Design the hollow shaft on which a robot's forearm rolls. A cable harness passes through it and needs at least 80 mm of clear bore.

Places along the shaft, from its front end face, rearward:

- Front: the forearm sits on a 125 mm pilot, 4 mm deep, with eight M8 screws on a 107 mm circle. A 125 mm lip seal runs at 9 to 21 mm.
- 22 to 44 mm: roller bearing, 120 mm bore, free to slide lengthwise.
- 407 to 422 mm: crossed roller bearing, 110 mm bore, which alone locates the shaft.
- 422 to 453 mm: gear wheel, 105 mm bore, shrunk on and keyed. Its hub bears on the bearing's inner ring.
- 475 to 485 mm: 100 mm lip seal.

The shaft enters its housing from the front. Peak torque is 500 N·m; bending stays under 2,450 N·m. Weight counts, as the arm carries it. Twenty are needed yearly.

Bearings, wheel and seals must all pass over the rear end, so the seats and shoulders only grow toward the front: 100, 105, 110, 117, 120 and 125 mm. The shaft is turned from thick 42CrMo4 tube, 488 mm long, with an 88.9 mm bore for the harness.

Between the bearings nothing touches it, so it is waisted to 101 mm. That saves more than 6 kg against 117 mm. The 6 mm wall left there still has a section modulus of 40,400 mm³: 2,450 N·m gives 61 MPa in bending, and 500 N·m gives 6 MPa in shear.

The rear bearing's inner ring is clamped between the 117 mm shoulder and the wheel's hub. Its 110 mm seat ends at 421.5 mm and is 14.5 mm long, 0.5 mm less than the ring. On a seat of the full 15 mm the hub would stop on the seat's end and leave a ring that is a few hundredths narrow loose. The warm wheel is pressed against the ring until it has cooled, as it would otherwise shrink away from it. A circlip in a 101 mm groove behind the wheel closes the stack. The keyway is only 4 mm deep, which leaves about 4 mm over the bore.

Eight M8 threads, 20 mm deep, fit in the thick front end. The steel stays bright; the grease in the housing protects the journals, so no coating adds size to them. The bore lies outside the seals and is wiped with grease before the harness goes in.

The part in CadQuery (millimetres):

```python
"""Tube shaft, along Z. Its front end face lies at z = 262 and its rear end at z = -226; the brief's places count back from the front."""

import cadquery as cq

PITCH = 1.25  # ISO 261 coarse, M8
REAR_BEARING_WIDTH = 15
CASE_FLOOR = -160
SEAT_END = CASE_FLOOR + 0.5  # the rear bearing's seat is shorter than its ring, so that the wheel's hub clamps the ring
SHAFT_END = 262
SHAFT_BORE = 88.9
WHEEL_X = -191
SHAFT_PCD = 107
TUBE_SHAFT = [(SHAFT_BORE / 2, -226), (49, -226), (50, -224), (50, -202), (51.7, -202), (52.5, -201), (52.5, SEAT_END), (54.2, SEAT_END), (55.01, SEAT_END + 1),
              (55.01, CASE_FLOOR + REAR_BEARING_WIDTH), (58.5, CASE_FLOOR + REAR_BEARING_WIDTH),
              (58.5, 216), (60.01, 218), (60.01, 240), (62.5, 240), (62.5, SHAFT_END - 2), (61.5, SHAFT_END), (SHAFT_BORE / 2, SHAFT_END)]
SHAFT_WAIST = [(58.5, -130), (50.5, -105), (50.5, 180), (58.5, 205)]
CIRCLIP_BORE = 101  # DIN 471 for a shaft of 105
CIRCLIP_GROOVE = (CIRCLIP_BORE, WHEEL_X - 4.15, WHEEL_X)

THREAD = 8
THREAD_DEPTH = 20
DRILL = 6.8
DRILLED_DEPTH = THREAD_DEPTH + 2 * PITCH  # how deep the drill's full diameter goes

KEYWAY_LENGTH, KEYWAY_WIDTH, KEYWAY_DEPTH = 26, 10, 4


def revolved(profile):
    """A profile of (radius, height) turned about Z."""
    return cq.Workplane("XZ").polyline(profile).close().revolve(360, (0, 0, 0), (0, 1, 0))


d, start, end = CIRCLIP_GROOVE
shaft = (
    revolved(TUBE_SHAFT)
    .cut(revolved([*SHAFT_WAIST, (65, 0)]))
    .cut(revolved([(d / 2, start), (60, start), (60, end), (d / 2, end)]))
)

# tapped holes in the front end face
hole = revolved([
    (0, 0), (THREAD / 2, 0), (THREAD / 2, -THREAD_DEPTH), (DRILL / 2, -THREAD_DEPTH),
    (DRILL / 2, -DRILLED_DEPTH), (0, -DRILLED_DEPTH - 0.36 * DRILL / 2),
]).val()
holes = (
    cq.Workplane("XY", origin=(0, 0, SHAFT_END))
    .polarArray(SHAFT_PCD / 2, 22.5, 360, 8)
    .eachpoint(lambda loc: hole.moved(loc), True)
)
shaft = shaft.cut(holes)

# keyway
keyway = (
    cq.Workplane("YZ", origin=(52.5 - KEYWAY_DEPTH, 0, -176))
    .slot2D(KEYWAY_LENGTH, KEYWAY_WIDTH, 90)
    .extrude(KEYWAY_DEPTH + 1)
)
shaft = shaft.cut(keyway)

result = shaft
```
